- Hand knob for a quarter-turn air valve on a laboratory pump; its position must be plain at a glance.
- Datum: the valve's flat shoulder, 20 mm across. From it rises a steel stem 10 mm long, 9.0 mm thick at the tip and 9.17 mm at the foot, with a flat 2 mm from the axis.
- Beside the flat, a 2 mm air hole opens in the shoulder, 5 mm from the axis. It must stay free.
- The skin of the pump's cover, with its ribs, lies up to 16.5 mm above the shoulder. The knob is worked from outside it.
- Torque: 0.5 N m at most.
- It pulls off by hand for the yearly service, without tools, and must not work loose in between.
- A spring ring, 5 mm wide, for hubs of 13.5 mm is available.
- 4,000 a year, black.

Pushing on and pulling off each year needs a plastic that springs and slides on steel, so the knob is moulded in acetal.

A bar grip across the disc shows the position. It is 39 mm long, so 0.5 N m takes only 13 N at each end. The disc is 33 mm across. Its underside lies 17.5 mm above the shoulder, which clears the cover by at least 1 mm.

The hub's bore follows the stem's half-degree taper and is 0.07 mm tight on it. A slit 2.5 mm wide and 10 mm deep parts the hub into two jaws, and the spring ring squeezes them on the stem. The bore's flat carries the torque. Outside, the hub is cut off 3.9 mm from the axis on that side, so it stops just short of the air hole.

Disc and grip are hollow from below, with outer walls of 1.9 to 2.5 mm, because a solid bar 7.5 mm thick would sink as it cools. Two webs cross the grip's hollow above the hub's walls. They are 3.6 to 4.7 mm thick, so the grip's flanks may still sink a little there, and the first mouldings must be looked at for it.

CAD program (CadQuery, mm):

```python
"""Ballast knob. z = 0 is the end of its hub."""

from math import radians, sqrt, tan
import cadquery as cq

DRAFT = 1.2
FORGE_DRAFT = 3
STEM_D = 9
STEM_H = 10
STEM_FLAT = 2
STEM_TAPER = 0.5
KNOB_D = 33
KNOB_UNDER = 17.5


def post(d, z0, z1, draft=FORGE_DRAFT):
    """A drafted round, d across at its free end z1."""
    h = z1 - z0
    cone = cq.Solid.makeCone(d / 2 + h * tan(radians(draft)), d / 2, h, cq.Vector(0, 0, z0))
    return cq.Workplane(obj=cone)


def flatted_round(wp, r, flat):
    """A round of radius r with a flat at y = flat, drawn on wp."""
    x = sqrt(r**2 - flat**2)
    return wp.moveTo(-x, flat).threePointArc((0, -r), (x, flat)).close()


def knob_outside():
    grip = (
        cq.Workplane("XY", origin=(0, 0, KNOB_UNDER))
        .placeSketch(cq.Sketch().rect(7.5, 39).vertices().fillet(2))
        .extrude(11, taper=4)
    )
    return (
        post(KNOB_D - 0.2, KNOB_UNDER, KNOB_UNDER + 4, draft=DRAFT)
        .faces(">Z").edges().fillet(1.2)
        .union(grip)
        .faces(">Z").edges().fillet(0.8)
    )


roof = KNOB_UNDER + 2
knob = knob_outside().cut(post(KNOB_D - 5, KNOB_UNDER, roof))
for y, length in ((-12.3, 10), (-1.1, 5.6), (11.4, 11.8)):
    pocket = (
        cq.Workplane("XY", origin=(0, y, KNOB_UNDER))
        .rect(3.4, length)
        .extrude(8.5, taper=3)
    )
    knob = knob.cut(pocket)

hub_r = STEM_D / 2 + 2.25
hub_flat = STEM_FLAT + 1.9
spread = roof * tan(radians(1))
hub = flatted_round(cq.Workplane("XY"), hub_r, hub_flat).workplane(offset=roof)
hub = flatted_round(hub, hub_r + spread, hub_flat + spread).loft(ruled=True)

bore = flatted_round(cq.Workplane("XY"), STEM_D / 2 + 0.05, STEM_FLAT + 0.05).extrude(roof, taper=STEM_TAPER)

# a spring ring squeezes the slit hub on the stem, and the knob pulls off by hand
slit = cq.Workplane("XY").rect(2.5, 2 * STEM_D).extrude(STEM_H, taper=1)

result = knob.union(hub).cut(bore).cut(slit)
```
